By hand alone, this part must lock and free the folding joint in a drone's arm, against 39 N m of bending at full thrust. From the joint's face, the inboard half has a 44 mm nose for 14 mm and then a Tr 48 × 3 thread to 25 mm; the outboard half is 44 mm across, with an O-ring at 16.5 mm, up to a shoulder at 21 mm, beyond which it is 40 mm. Locked, the part presses the two faces together; freed, it must clear the joint by sliding outboard as far as a stop at 71 mm. Wet gloves, dust and pesticide are normal, a rubber band holds a hose against its outside, and 800 are made a year.

The joint needs a pull to close it and a sleeve to keep it straight, and one turned ring gives both. At the inboard end an internal Tr 48 × 3 thread engages over 11 mm, 7 of them at full depth. At the other a 5 mm rib, bored to 40.3 mm, bears on the shoulder. Between them a 44.1 mm bore covers 6.5 mm of one half and 21 mm of the other, and bridges the split.

The collar is 52 mm long, so that after sliding 45 mm it meets the stop with the joint fully clear.

Its thinnest section is over the thread's relief groove, where 1.4 mm remains under the flutes. The ring there is about 51.6 by 48.8 mm, and 39 N m gives it only some 15 MPa, so 6061-T6 is enough.

For gloves, the grip is 54 mm across and 38 mm long, with 18 shallow flutes plunged on the mill. Turning from thick tube saves boring out a solid bar.

The model, in CadQuery:

```python
"""Lock collar. z runs outboard from the joint's face; the rib draws the outboard half onto the inboard half."""

import math
import cadquery as cq

SLEEVE_D = 40
NOSE_D = 44
THREAD_P = 3
THREAD_FROM = 14
THREAD_TO = 25
NUT_BORE = 45
NUT_ROOT = 48.5
THREAD_TIP = 1.1
THREAD_ANGLE = 30
THREAD_TAKE_UP = 0.13  # tightened, the collar bears on one flank
SHOULDER = 21  # from the joint's face to where the collar's rib bears
COLLAR_L = 52
COLLAR_D = 54
COLLAR_NECK_D = 49
COLLAR_GRIP = 38
COLLAR_RELIEF = 5
COLLAR_EDGE = 1.5
FLUTES, FLUTE_D, FLUTE_DEPTH = 18, 10, 1.2


def spin(points):
    """Revolves a half section (r, z) about the z axis."""
    return cq.Workplane("XZ").polyline(points).close().revolve(360, (0, 0, 0), (0, 1, 0))


THREAD_TURNS = (THREAD_TO - THREAD_FROM) // THREAD_P + 3


def thread_groove(body, root, mouth, start):
    """Cuts a right-handed trapezoidal groove, which passes +x at z = start, turn by turn."""
    half = THREAD_TIP / 2 + abs(mouth - root) * math.tan(math.radians(THREAD_ANGLE / 2))
    turn = (
        cq.Workplane("XZ")
        .polyline([(root, -THREAD_TIP / 2), (root, THREAD_TIP / 2), (mouth, half), (mouth, -half)])
        .close()
        .sweep(cq.Wire.makeHelix(THREAD_P, THREAD_P, root), isFrenet=True)
    )
    for k in range(THREAD_TURNS):
        body = body.cut(turn.translate((0, 0, start + k * THREAD_P)))
    return body


COLLAR_BORE, COLLAR_RIB, NUT_RELIEF = NOSE_D + 0.1, SLEEVE_D + 0.3, NUT_ROOT + 0.3

end, grip, thread_end = COLLAR_L / 2, COLLAR_GRIP - COLLAR_L / 2, 1 - THREAD_FROM
outer, neck, thread, bore, rib = COLLAR_D / 2, COLLAR_NECK_D / 2, NUT_BORE / 2, COLLAR_BORE / 2, COLLAR_RIB / 2
collar = spin([(thread + 2, -end), (outer - COLLAR_EDGE, -end), (outer, COLLAR_EDGE - end), (outer, grip - 1), (outer - 1, grip), (neck, grip), (neck, end - 1.5), (neck - 1.5, end),
               (rib, end), (rib, SHOULDER), (bore, SHOULDER), (bore, thread_end + COLLAR_RELIEF + 1.5), (thread, thread_end + COLLAR_RELIEF),
               (NUT_RELIEF / 2, thread_end + COLLAR_RELIEF), (NUT_RELIEF / 2, thread_end), (thread, thread_end), (thread, 2 - end)])
collar = thread_groove(collar, NUT_ROOT / 2, thread - 0.3, THREAD_TAKE_UP - THREAD_TO - 1.5 * THREAD_P)
flutes = (
    cq.Workplane("XY")
    .polarArray(outer - FLUTE_DEPTH + FLUTE_D / 2, 0, 360, FLUTES)
    .circle(FLUTE_D / 2)
    .extrude(COLLAR_L / 2, both=True)
)

result = collar.cut(flutes)
```
